The fixed lower part of a turning dome camera needs a watertight housing for its pan drive. Datum: the axis and the housing's inner floor.

- It stands on a cap 92 mm across with a 64 mm bore, over a gasket 88 across. The cap has four M4 threads on a 78 mm circle.
- Four pillars stand on the floor, and their M4 studs pass into those threads. They carry the 3 kg above.
- The drive, held on the pillars, is up to 124 mm across and reaches from 14 to 92 mm above the floor. Only leads and their plugs lie lower.
- A lid 159.6 across, its top 99 above the floor, seals on an O-ring that needs a smooth 160 mm bore over the last 8 mm.
- A cable gland, M12 x 1.5 with 8 mm of thread, goes on the axis, and a vent, M6 x 0.75 and 10 across flats, beside it. Both are sheltered in the cap's bore.
- Full sun at 35 °C; it must pass on heat from the lid.
- Ten a year.

Heat has to leave through the wall, which rules out plastic, and ten a year pay for no casting tool. So it is turned from a 6061 blank and powder coated white against the sun.

The pillars carry the load straight through the floor into the cap. The shell itself bears little more than the push of gasket and O-ring, so its side wall can go down to 2 mm. The floor is 3 mm thick, with four 4.5 mm holes that the pillars clamp shut.

The gland needs 8 mm of thread, so a boss 24 across hangs 5 mm below the floor. The vent sits 21 mm from the axis, clear of the gland and inside the cap's bore.

Outside, the body steps out from 94 mm at the cap and widens to 165 at the rim. The rim's 160 mm bore has a 0.8 mm chamfer, so the O-ring isn't cut as the lid goes in.

CAD program (CadQuery, mm):

```python
"""Camera body. z runs up its axis, and its inner floor lies at z = 177."""

import cadquery as cq

CLEAR = {2.5: 2.9, 3: 3.4, 4: 4.5, 5: 5.5, 6: 6.6, 8: 9}
PENDANT_TOP = 174
BODY_Z, BODY_FLOOR, BODY_TOP, BODY_D, BODY_BORE = PENDANT_TOP, 177, 276, 165, 160
GLAND_BOSS_D = 24
GLAND_BOSS_Z = BODY_Z - 5
VENT_AT = (0, 21)
VENT_D = 6
PILLAR_R = 39
DRIP_SEAL_Z = 270

# Half section as (diameter, z), with the 0.5 chamfer on the boss and the 0.8 chamfer at the mouth drawn in
BODY_SECTION = [(12, GLAND_BOSS_Z), (GLAND_BOSS_D - 2 * 0.5, GLAND_BOSS_Z), (GLAND_BOSS_D, GLAND_BOSS_Z + 0.5), (GLAND_BOSS_D, BODY_Z),
                (94, BODY_Z), (102, 178), (132, 188), (134, 193), (150, 194), (156, 200), (BODY_D, BODY_TOP),
                (BODY_BORE + 2 * 0.8, BODY_TOP), (BODY_BORE, BODY_TOP - 0.8),
                (BODY_BORE, DRIP_SEAL_Z - 2), (151.5, 201), (147, 196.5), (130, 195.5), (128, 190), (99, 180), (92, BODY_FLOOR), (12, BODY_FLOOR)]  # M12 x 1.5 for the gland

body = (
    cq.Workplane("XZ")
    .polyline([(d / 2, z) for d, z in BODY_SECTION])
    .close()
    .revolve(360, (0, 0, 0), (0, 1, 0))
)

pillar_holes = (
    cq.Workplane("XY", origin=(0, 0, BODY_Z))
    .polarArray(PILLAR_R, 45, 360, 4)
    .circle(CLEAR[4] / 2)
    .extrude(BODY_FLOOR - BODY_Z)
)
vent = (
    cq.Workplane("XY", origin=(0, 0, BODY_Z))
    .pushPoints([VENT_AT])
    .circle(VENT_D / 2)
    .extrude(BODY_FLOOR - BODY_Z)
)

result = body.cut(pillar_holes).cut(vent)
```
